- Job: in a breaker's racking drive, this plate carries the lead screw's nut and pushes a rack. It also locks three positions and turns a pointer.
- Datum: x from the screw's axis, y from the cradle's front with the breaker connected, z from the base it slides on (mm).
- Travel: 98.9 rearward. Two fixed studs of 10 at x ±22, y 215 guide and stop it.
- On top: nut, 40 wide, y 64 to 88; rack, 20 wide, y 88.5 to 250. A short circuit puts 6.1 kN between them.
- Lock pin of 10 at x 52, y 187 engages at 0, 62.9 and 98.9 of travel, with up to 2.3 kN (estimate). Released, it stands 14.3 nearer the screw.
- Skewed pointer rod, 5: hold it sideways at x -45, y 61.5, z 10 to 16.
- Room: lock lever beyond x 20, above z 3.5; supports behind y 190, x -36 and 73.
- 3,000 yearly.

Guiding, stopping, locking and indicating can all be cut into one flat plate, so I make it from 3 mm S355 by laser, with a single bend. With 0.1 mm under it, that thickness passes 0.4 mm below the lock lever.

Two slots 10.3 mm wide run on the studs, and their ends are the stops. Beside them a window lets the released lock pin pass. Three notches 11 mm wide open from it, 8.7 mm deep, one for each position.

Two 6 mm dowels each hold nut and rack, so screws needn't take the thrust. A dowel presses on the plate with 3,050 / (6 x 3) = 170 MPa. The strip between the slots is 33.7 mm wide, and even the whole 6.1 kN gives only 60 MPa there.

At the front an ear is bent up into a fork, with a 6 mm slot open at the top. The skewed rod can rise and fall in it, but not move sideways, and so it turns.

CAD program (CadQuery, mm):

```python
"""Push plate. Two slots guide and stop it; the lock pin drops into three notches; the upright fork turns the pointer."""

from math import atan2, degrees, radians, sin
import cadquery as cq

DOWEL_FIT = 0.02  # a hole is reamed so much under its dowel
CLEAR = {3: 3.4, 4: 4.5, 5: 5.5, 6: 6.6, 8: 9, 10: 11}
BASE_R = 2.5
RACK_TEST = 36
RAIL_PIN = (245, 100)
SECTOR_AT = (235, 165)
MODULE = 2
PINION_TEETH = 18
SECTOR_TEETH = 118
SECTOR_TURN = 48
PLATE_T = 3
PLATE_Y = (60, 250)
PLATE_STUDS, PLATE_STUD_D = [(-22, 215), (22, 215)], 10
NUT_Y = 64
NUT_SCREWS, NUT_DOWELS = [[(-s * 14, NUT_Y + 6), (s * 14, NUT_Y + 18)] for s in (1, -1)]
RACK_SCREWS = [(0, 101.5), (0, 245)]
RACK_DOWELS = [(0, 93.5), (0, 236.5)]
PLATE_DOWEL = (6, 12)
LOCK_AT = (52, 50)
LOCK_PIN_Y = 187
LOCK_PIN_D = 10
LOCK_TURN = 6
POINTER_X = -45


def bearing(p, q):
    return degrees(atan2(q[1] - p[1], q[0] - p[0])) % 360


CROSS_TURN = SECTOR_TURN * SECTOR_TEETH / PINION_TEETH
PINION_R = MODULE * PINION_TEETH / 2
PLATE_TRAVEL = radians(CROSS_TURN) * PINION_R
TEST_SHARE = (bearing(SECTOR_AT, RAIL_PIN) - bearing(SECTOR_AT, (RAIL_PIN[0] - RACK_TEST, RAIL_PIN[1]))) / SECTOR_TURN  # of the crank's turns, from connected to test

(y0, y1), x, r = PLATE_Y, LOCK_AT[0], LOCK_PIN_D / 2

# The flat plate, with an ear at the left for the fork
plate = (
    cq.Workplane("XY")
    .polyline([(-34, y0 + 2), (x + 19, y0 + 2), (x + 19, y1), (-34, y1), (-34, y0 + 24), (-55, y0 + 24), (-55, y0 + 7), (-34, y0 + 7)])
    .close()
    .extrude(PLATE_T)
)
plate = plate.edges("|Z").filter(lambda e: e.Center().x > x or e.Center().y > y0 + 20).fillet(3)
plate = plate.edges("|Z").edges(cq.selectors.NearestToPointSelector((-34, y0 + 2, PLATE_T / 2))).fillet(1)

# The upright fork, bent up from the ear
outer_r = BASE_R + PLATE_T
fork = (
    cq.Workplane("YZ", origin=(POINTER_X - 8, 0, 0))
    .moveTo(y0, 19)
    .lineTo(y0, outer_r)
    .tangentArcPoint((outer_r, -outer_r))
    .lineTo(y0 + 8, 0)
    .lineTo(y0 + 8, PLATE_T)
    .lineTo(y0 + PLATE_T + BASE_R, PLATE_T)
    .tangentArcPoint((-BASE_R, BASE_R))
    .lineTo(y0 + PLATE_T, 19)
    .close()
    .extrude(16)
)
fork_slot = (
    cq.Workplane("XZ", origin=(POINTER_X, y0, (9.4 + 30) / 2))
    .slot2D(30 - 9.4 + 6, 6, 90)
    .extrude(-PLATE_T)
)
piece = plate.union(fork.cut(fork_slot))

# Guide slots
piece = (
    piece.pushPoints([(u, v - PLATE_TRAVEL / 2) for u, v in PLATE_STUDS])
    .slot2D(PLATE_TRAVEL + PLATE_STUD_D, PLATE_STUD_D + 0.3, 90)
    .cutThruAll()
)

# Window for the lock pin, and its three notches
u0, u1 = x - (LOCK_PIN_Y - LOCK_AT[1]) * sin(radians(LOCK_TURN)) - r, x - 3.7
v0, v1 = LOCK_PIN_Y - PLATE_TRAVEL - r - 1.5, LOCK_PIN_Y + r + 1.5
window = (
    cq.Workplane("XY")
    .box(u1 - u0, v1 - v0, PLATE_T, centered=False)
    .edges("|Z")
    .fillet(1)
    .translate((u0, v0, 0))
)
notches = (
    cq.Workplane("XY")
    .pushPoints([(x - 3.25, LOCK_PIN_Y - f * PLATE_TRAVEL) for f in (0, TEST_SHARE, 1)])
    .slot2D(5.5 + LOCK_PIN_D + 1, LOCK_PIN_D + 1)
    .extrude(PLATE_T)
)
piece = piece.cut(window).cut(notches)

# Screws and dowels
piece = piece.pushPoints(RACK_SCREWS).circle(4 / 2).cutThruAll()
piece = piece.pushPoints(RACK_DOWELS + NUT_DOWELS).circle((PLATE_DOWEL[0] - DOWEL_FIT) / 2).cutThruAll()

# For countersunk screws M4 from below
piece = (
    piece.copyWorkplane(cq.Workplane("YX"))
    .pushPoints([(v, u) for u, v in NUT_SCREWS])
    .cskHole(CLEAR[4], 2.24 * 4, 90)
)

result = piece
```
